Each side frame of a belt conveyor needs two threaded points on its outside: one for the M6 screw that tensions the belt, and one for the M6 screw that holds the tail cover. I'd like a single small piece for both jobs. That makes four per machine, 240 a year.

The frame is a flat upright stainless web, 3 mm thick. Over the tensioning screw a flange juts out from it, with its underside 11 mm above the screw's axis. Both screws run parallel to the web, 8 mm out from its face. The tensioning screw pushes on the middle of a sliding block 16 mm thick, and a lock nut, 10 mm across flats, tightens against your piece. The cover's screw is 12 mm long and passes through 2 mm of sheet first. The cover lies against the web's rear end, so your piece has to end flush with it there; the flange stops short of that place.

The belt pulls with 200 N. To drive it without slip, its two runs need about 450 N together, so each tensioning screw thrusts with 225 N at most. The conveyor is wiped with water.

All four places ask for the same thing, an M6 thread 8 mm off a flat web, so one plain block serves them all. It is symmetrical, so there is no left or right version.

I saw it from 304 flat bar, which welds to the stainless web, and tap it through. No other machining is needed.

- **16 mm wide:** with the thread in the middle, its axis comes 8 mm from the web by itself. The tensioning screw then pushes on the centre of the sliding block and doesn't tilt it.
- **10 mm along the screw:** ten turns of M6 thread, and just what the cover's 12 mm screw has left after 2 mm of sheet.
- **14 mm high:** the lock nut, 11.5 mm across its corners, bears with its whole face.

The thrust acts 8 mm from the welded face, which measures 10 x 14 mm: 225 x 8 / (14 x 10² / 6) = 8 N/mm². The flange leaves only 4 mm above the tensioning screw's piece, too little for a torch, so I weld that one along its two upright edges. Fillets with 2 mm legs just clear the lock nut, whose corners come within 2.2 mm of the web. They are 14 mm long, 1.4 mm thick at the throat and 10 mm apart, so each sees 225 x 8 / 10 / (14 x 1.4) = 9 N/mm² from the lever and 6 N/mm² from the thrust itself, and carries that easily. The cover's piece ends flush with the web, which leaves no corner for a fillet at the back. It has no flange above it and bears no belt thrust, so I weld it along its top and bottom edges.

The model, in FreeCAD:

```python
"""Lug. Tapped M6: for a take-up screw, or for the tail cover.

The origin is the middle of the block. The thread runs along y, and the web's face lies at x = -8 or x = 8.
"""

import FreeCAD as App
import Part
from FreeCAD import Vector

LUG_W = 16
LUG_T = 10
LUG_H = 14
Y = Vector(0, 1, 0)


def drill(shape, places, way, d, depth):
    for at in places:
        shape = shape.cut(Part.makeCylinder(d / 2, depth, at, way))
    return shape


lug = Part.makeBox(LUG_W, LUG_T, LUG_H, Vector(-LUG_W / 2, -LUG_T / 2, -LUG_H / 2))
lug = drill(lug, [Vector(0, -LUG_T / 2, 0)], Y, 6, LUG_T)

result = lug
Part.show(result)
```
